A gearbox shaft needs a running surface for its lip seal, and something to hold its main bearing in place. Heights are from the bearing's outer face.
- The shaft's seat is 30.01 js5 and extends 18 mm past the bearing. It narrows to 28 mm beyond, where the customer's hub begins.
- The seal is made for a 50 mm shaft. Its lip touches at 6.7 mm.
- The shaft turns at 182 rpm.
- A 1,500 N push on the shaft's end must reach the bearing's inner ring through this part.
- Dust and splashes arrive from outside, grease from inside.
- 3,000 a year.

The bearing has to pass over the shaft's end, so the 50 mm seal track cannot be part of the shaft. A pressed sleeve provides it and also closes the bearing in.

The bore is 29.98 mm, a nominal grip of 0.03. That presses with about 66 MPa over some 1,500 mm², which holds about 12 kN at a friction of 0.12. At the loose end of the tolerances it still holds more than 4 kN, well above 1,500 N.

C45 hardens enough to resist a lip with grit under it, and costs less than bearing steel. The sleeve is turned, hardened to 50 HRC, and then ground both in the bore and outside. The bore is ground to 29.98 H6 (+0.013), because hardening can move it by as much as the whole grip; the outside is ground to 0.4 µm for the seal. It is 18 mm long and fills the seat. The 1 mm chamfers lead the lip on and start the press fit straight.

CAD program (CadQuery, mm):

```python
"""Output collar."""

import cadquery as cq

B6306 = (30, 72, 19)
OUTPUT_SEAL = (50, 72, 12)
SEAT_GRIP = 0.01
MAIN_BEARING_Z = -24
SHAFT_TIP = 48
SHAFT_END_L = 35
COLLAR_GRIP = 0.03


def seat(bearing):
    return round(bearing[0] + SEAT_GRIP, 2)


COLLAR_X = MAIN_BEARING_Z + B6306[2]
OUTPUT_COLLAR_L = SHAFT_TIP - SHAFT_END_L - COLLAR_X


def sleeve(bore, d, length, lead):
    return (
        cq.Workplane("XY")
        .circle(d / 2)
        .circle(bore / 2)
        .extrude(length)
        .edges("%CIRCLE")
        .chamfer(lead)
    )


OUTPUT_COLLAR = (seat(B6306) - COLLAR_GRIP, OUTPUT_SEAL[0], OUTPUT_COLLAR_L)

result = sleeve(*OUTPUT_COLLAR, 1)
```
